- Joins a reducer's output to the turning disc of a welding positioner and carries the whole arm.
- Datum: the reducer's output face, z = 0, on the axis. The disc's seat is at z = 27.
- Reducer: bore 42 mm; six M12 threads on a 126 mm circle, at 16, 44, 136, 164, 256 and 284 degrees; 10 mm pin hole at (0, −42); grease port at radius 62, 196 degrees, with its own seal ring.
- Disc: 100 mm pilot bore, 8 mm deep from that seat; six holes for M12 at radius 112, three a side, at −32, 0, 32, 148, 180 and 212 degrees; 10 mm pin hole at (0, −100); grease outlet at radius 108, 196 degrees.
- Cables up to 11 mm thick pass at y = 87, parallel to the axis.
- A cable chain curves round it, 288 mm across inside.
- Loads: 2,300 N m of tilt, 3,000 N m of peak torque.
- Yearly need: 120. Dust and spatter outside.

Two pilots on one axis decide the process: the hub is turned on both sides from a plasma-cut S355 blank. A 41.96 mm pilot, 4 mm high, enters the reducer, and a 99.96 mm pilot, 6 mm high, enters the disc.

The body is 250 mm across, which supports the disc out past its screws and clears the chain by about 18 mm. A flat at y = 80 lets the cables by with 1.5 mm to spare.

Six M12 screws go down into the reducer. Their heads sit in counterbores 20 mm wide and 13 mm deep, below the disc's seat. These six are class 10.9, tightened to about 60 kN each on clean, dry faces: at a friction of 0.15 they hold 6 × 60 kN × 0.15 × 63 mm = 3,400 N m against the peak of 3,000. Class 8.8, at about 42 kN, would hold only 2,400 and slip. Six M12 threads run through the full 27 mm for the disc. A pin seat in each face, 10 mm deep and 0.02 mm tight, sets the angle.

Grease can't rise straight to its outlet, because the two ports lie on different radii. It goes up a 6 mm hole, out along a cross hole drilled from the rim and plugged there, and up again.

The part in CadQuery (millimetres):

```python
"""Output hub."""

from math import cos, radians, sin
import cadquery as cq

CLEARANCE = {3: 3.4, 5: 5.5, 6: 6.6, 8: 9, 10: 11, 12: 13.5, 16: 18, 20: 22}
PILOT_PLAY = 0.04
LEAD_IN = 1
SEAT = 1
DOWEL = 10
DOWEL_SEAT = 10
DOWEL_PRESS = 0.02
DECK_TOP = -109
DISC_Z = 2
HUB_D, HUB_FLAT, HUB_PILOT, HUB_PILOT_H = 250, 80, 100, 6
HUB_SCREWS = [(112 * cos(radians(a)), 112 * sin(radians(a))) for a in (-32, 0, 32, 148, 180, 212)]
HUB_DOWEL_AT, HUB_SINK_D, HUB_SINK = (0, -100), 20, 13
OUTLET_ANGLE, OUTLET_R, OUTLET_D, OUTLET_Z, OUTLET_THREAD = 196, (62, 108), 6, 11, 10  # grease way, from the reducer's port to a plugged outlet at the disc
OUTLET_AT = [(r * cos(radians(OUTLET_ANGLE)), r * sin(radians(OUTLET_ANGLE))) for r in OUTLET_R]
GREASE_PLUG, GREASE_PITCH = 10, 1
OUTPUT_PILOT_H = 4

OUTPUT_PCD, CRANK_R, SEAL_D = 126, 40, 40  # reducer
RIM_Z = -86  # housing
BORE = SEAL_D + 2
OUTPUT_SCREWS = [(OUTPUT_PCD / 2 * cos(radians(a + b)), OUTPUT_PCD / 2 * sin(radians(a + b))) for a in (30, 150, 270) for b in (-14, 14)]
DOWEL_AT = (0, -CRANK_R - 2)
SWIVEL_Z = DECK_TOP - SEAT - RIM_Z
HUB_T = DISC_Z + SEAT - SWIVEL_Z


def piloted_disc(d, t, low, high, high_h):
    """A disc from z = 0 to t with a chamfered pilot on each face."""
    c, low, high = LEAD_IN / 2, (low - PILOT_PLAY) / 2, (high - PILOT_PLAY) / 2
    return [(0, -OUTPUT_PILOT_H), (low - c, -OUTPUT_PILOT_H), (low, c - OUTPUT_PILOT_H), (low, 0), (d / 2 - c, 0), (d / 2, c), (d / 2, t - c), (d / 2 - c, t),
            (high, t), (high, t + high_h - c), (high - c, t + high_h), (0, t + high_h)]


HUB = piloted_disc(HUB_D, HUB_T, BORE, HUB_PILOT, HUB_PILOT_H)
OUTWARD = (cos(radians(OUTLET_ANGLE)), sin(radians(OUTLET_ANGLE)), 0)
OUTLET_MOUTH = cq.Plane(origin=(HUB_D / 2 * OUTWARD[0], HUB_D / 2 * OUTWARD[1], OUTLET_Z), xDir=(0, 0, 1), normal=OUTWARD)
OUTLET_L = HUB_D / 2 - OUTLET_R[0] + OUTLET_D

hub = cq.Workplane("XZ").polyline(HUB).close().revolve(360, (0, 0), (0, 1))

# the cables pass this flat
hub = hub.cut(cq.Workplane("XY").box(HUB_D, HUB_D, HUB_T, centered=(True, False, False)).translate((0, HUB_FLAT, 0)))

hub = (
    hub.copyWorkplane(cq.Workplane("XY", origin=(0, 0, HUB_T)))
    .pushPoints(OUTPUT_SCREWS)
    .cboreHole(CLEARANCE[12], HUB_SINK_D, HUB_SINK)  # for screws of class 10.9, as 8.8 would slip at peak torque
    .pushPoints(HUB_SCREWS)
    .hole(12)
    .pushPoints([HUB_DOWEL_AT])
    .hole(DOWEL - DOWEL_PRESS, DOWEL_SEAT)
)
hub = (
    hub.copyWorkplane(cq.Workplane("XY", origin=(0, 0, DOWEL_SEAT)))
    .pushPoints([DOWEL_AT])
    .hole(DOWEL - DOWEL_PRESS, DOWEL_SEAT)
)

# grease rises from the reducer, runs out along a plugged cross hole, and up to the outlet
hub = (
    hub.copyWorkplane(cq.Workplane("XY", origin=(0, 0, OUTLET_Z)))
    .pushPoints(OUTLET_AT[:1])
    .hole(OUTLET_D, OUTLET_Z)
    .copyWorkplane(cq.Workplane(OUTLET_MOUTH))
    .pushPoints([(0, 0)])
    .cboreHole(GREASE_PLUG - GREASE_PITCH, GREASE_PLUG, OUTLET_THREAD, OUTLET_L)
    .copyWorkplane(cq.Workplane("XY", origin=(0, 0, HUB_T)))
    .pushPoints(OUTLET_AT[1:])
    .cboreHole(GREASE_PLUG - GREASE_PITCH, GREASE_PLUG, OUTLET_THREAD, HUB_T - OUTLET_Z)
)

result = hub
```
